This is the middle of a servo motor's frame. It holds the stator, joins two end shields and sheds the heat. Lengths count from its front face.
- Stator core: 175.3 mm across, 175 mm long, starting at 13 mm. It must not turn under 140 Nm, nor creep, at a 100 K rise. A tongue on it, 8 mm wide, reaches 89 mm from the axis on the lower diagonal of the rating plate's side.
- Shields: 192 mm square with 21 mm corners, joint faces at 0 and 244 mm. Their pilots are 181.92 mm across and 8 mm long, with O-rings. Four M8 screws at each end, on a 215 mm circle on the diagonals.
- Terminal hood on top: 84 mm square, centred at 192 mm, four M4 screws at 72 mm pitch. The leads rise at 213 mm. The earth terminal's M4 screw is under the hood too, at 171 mm and 13 mm off the middle toward the rating plate's side.
- Rating plate on the right side, seen from the front: two M2.5 screws at 64 mm pitch along the motor, centred at 40 mm and 41.5 mm above the axis.
- Coolant spray outside; 3,000 a year.

The section is the same all along, so I extrude it in 6063-T6, saw it to 244 mm and bore it from both ends. The 175 mm bore is 0.3 mm smaller than the core. At 160 °C it opens by about 0.56 mm and drops over. At a 100 K rise 0.1 mm of grip remains.

A 173 mm shoulder stops the core in front, and a screw through the top wall stops it behind. The tongue's groove stays as extruded, with 1 mm of play all round. The shrink fit spreads the front mouth, so I bore that to 181.88 mm and the rear one to 182.

Solid ribs 18 mm wide carry the M8 threads, 20 mm deep. The hollows beside them save metal and leave 5 mm outside and 6.5 mm toward the bore. The leads pass a 38 x 28 mm window with 7 mm corners, which leaves room for an edge lining.

The part in CadQuery (millimetres):

```python
"""Housing. z runs along the axis to the rear, with the front face at z = 71; y points up, and the rating plate is on the -x side."""

import math
import cadquery as cq

SQUARE, CORNER = 192, 21
HALF = SQUARE / 2
Z_HOUSING = 71
Z_REAR = 315
LEAD = 0.8  # lead-in chamfers
SEAM = 0.6  # chamfer on the housing's ends, which marks both joints
PITCH = {2.5: 0.45, 3: 0.5, 4: 0.7, 5: 0.8, 6: 1, 8: 1.25, 12: 1.75}
FLANGE_PCD = 215
PILOT_D = 182
PILOT_H = 8
MOUTH_SPREAD = 0.12  # the stator's shrink fit widens the housing's front mouth, which is bored so much smaller
VOID_FROM, VOID_WALL, VOID_R, VOID_RIB = 47, 5, 94, 18
TIE_DEPTH = 20
STATOR_D = 175
STACK = 175
Z_STACK = 84
Z_STACK_END = Z_STACK + STACK
TONGUE_W, TONGUE_R, TONGUE_ANGLE = 8, 89, 225  # brings the leads under their window; the shrink fit carries the torque
TONGUE_PLAY = 1  # all round, in a groove that stays as extruded
STOP_D, STOP_SCREW, STOP_GAP = 173, 6, 0.5  # a shoulder in front of the stack, a screw behind it
Z_STOP = Z_STACK_END + STOP_GAP + STOP_SCREW / 2
M4_DEPTH = 9
HOOD_SQUARE = 84
HOOD_PITCH = 72
Z_HOOD = 221
Z_HOOD_MID = Z_HOOD + HOOD_SQUARE / 2
LEAD_WINDOW = (38, 28)
Z_WINDOW = 284
WINDOW_R = 7
EARTH_X = -13
Z_EARTH = 242
EARTH_DEPTH = 6.5
PLATE_PITCH = 64
PLATE_Y = 41.5
Z_PLATE = 111
PLATE_DEPTH = 6


def tan(degrees):
    return math.tan(math.radians(degrees))


def level(z):
    return cq.Workplane("XY", origin=(0, 0, z))


def on_top(x, z, y=HALF):
    """A place on the top face, with its own z pointing up and its own y toward the front face."""
    return cq.Workplane(cq.Plane(origin=(x, y, z), xDir=(1, 0, 0), normal=(0, 1, 0)))


def on_side(z, x=-HALF):
    """A place on the rating plate's centre line, with its own z pointing outward."""
    return cq.Workplane(cq.Plane(origin=(x, PLATE_Y, z), xDir=(0, 0, 1), normal=(-1, 0, 0)))


def facing_front(z):
    return cq.Workplane(cq.Plane(origin=(0, 0, z), xDir=(1, 0, 0), normal=(0, 0, -1)))


def turned(points):
    """A closed (r, z) outline revolved about z."""
    return cq.Workplane("XZ").polyline(points).close().revolve(360, (0, 0), (0, 1))


def drill_depth(d, depth):
    """How deep the tap drill's full diameter goes under a thread of that depth."""
    return depth + round(1.6 * PITCH[d] + 0.05, 1)


def tap_drill(d):
    return {2.5: 2.05, 8: 6.8, 12: 10.2}.get(d, d - PITCH[d])


def tapped_holes(places, d, depth, point=140):
    """Blind threads from each place downward, with the tap drill's hole under them."""
    r, floor = tap_drill(d) / 2, drill_depth(d, depth)
    hole = turned([(0, 0), (d / 2, 0), (d / 2, -depth), (r, -depth), (r, -floor), (0, -floor - r / tan(point / 2))]).val()
    return places.eachpoint(lambda loc: hole.moved(loc), True)


def octagon(width, height, corner):
    """An octagonal bar over the housing's whole length."""
    return level(Z_HOUSING).rect(width, height).extrude(Z_REAR - Z_HOUSING).edges("|Z").chamfer(corner)


def corner_voids():
    """The eight hollows beside the tie screws."""
    length = Z_REAR - Z_HOUSING
    inside = SQUARE - 2 * VOID_WALL
    voids = octagon(inside, inside, CORNER - 2 * VOID_WALL * tan(22.5) / math.sqrt(2))
    voids = voids.cut(level(Z_HOUSING).circle(VOID_R).extrude(length))
    band = level(Z_HOUSING).rect(2 * VOID_FROM, SQUARE).extrude(length)
    rib = level(Z_HOUSING).rect(VOID_RIB, 2 * SQUARE).extrude(length)
    for turn in (0, 90):
        voids = voids.cut(band.rotate((0, 0, 0), (0, 0, 1), turn))
        voids = voids.cut(rib.rotate((0, 0, 0), (0, 0, 1), turn + 45))
    return voids.edges("|Z").fillet(2.5)


def mouth_outline(z, way, d=PILOT_D):
    """(r, z) of the counterbore that takes a shield's pilot; way points into the housing."""
    return [(PILOT_D / 2 + 0.5, z), (d / 2, z + way * 1.4), (d / 2, z + way * (PILOT_H + 0.5))]


HOUSING_FRONT_BORE = [*mouth_outline(Z_HOUSING, 1, PILOT_D - MOUTH_SPREAD), (STOP_D / 2, Z_HOUSING + PILOT_H + 0.5)]
HOUSING_REAR_BORE = [*mouth_outline(Z_REAR, -1), (STATOR_D / 2 + LEAD, Z_REAR - PILOT_H - 0.5), (STATOR_D / 2, Z_REAR - PILOT_H - 0.5 - LEAD),
                     (STATOR_D / 2, Z_STACK), (STOP_D / 2, Z_STACK)]


def tongue(play=0.0):
    return (
        level(Z_HOUSING)
        .center(TONGUE_R + play - 3, 0)
        .rect(6, TONGUE_W + 2 * play)
        .extrude(Z_REAR - Z_HOUSING)
        .edges("|Z")
        .fillet(0.6)
        .rotate((0, 0, 0), (0, 0, 1), TONGUE_ANGLE)
    )


housing = octagon(SQUARE, SQUARE, CORNER).edges("|Z").fillet(1.5)
housing = housing.faces("<Z or >Z").edges().chamfer(SEAM)
housing = housing.cut(corner_voids()).cut(tongue(TONGUE_PLAY))
housing = housing.cut(turned([(0, Z_HOUSING), *HOUSING_FRONT_BORE, *HOUSING_REAR_BORE[::-1], (0, Z_REAR)]))

for end in (facing_front(Z_HOUSING), level(Z_REAR)):
    housing = housing.cut(tapped_holes(end.polarArray(FLANGE_PCD / 2, 45, 360, 4), 8, TIE_DEPTH))

housing = housing.cut(on_top(0, Z_WINDOW).rect(*LEAD_WINDOW).extrude(-20).edges("|Y").fillet(WINDOW_R))
housing = housing.cut(tapped_holes(on_top(0, Z_HOOD_MID).rarray(HOOD_PITCH, HOOD_PITCH, 2, 2), 4, M4_DEPTH))
housing = housing.cut(on_top(0, Z_STOP).circle(STOP_SCREW / 2).extrude(-(HALF - STOP_D / 2)))
housing = housing.cut(tapped_holes(on_top(EARTH_X, Z_EARTH).pushPoints([(0, 0)]), 4, EARTH_DEPTH))

plate_screws = on_side(Z_PLATE).pushPoints([(-PLATE_PITCH / 2, 0), (PLATE_PITCH / 2, 0)])
housing = housing.cut(tapped_holes(plate_screws, 2.5, PLATE_DEPTH, 118))

result = housing
```
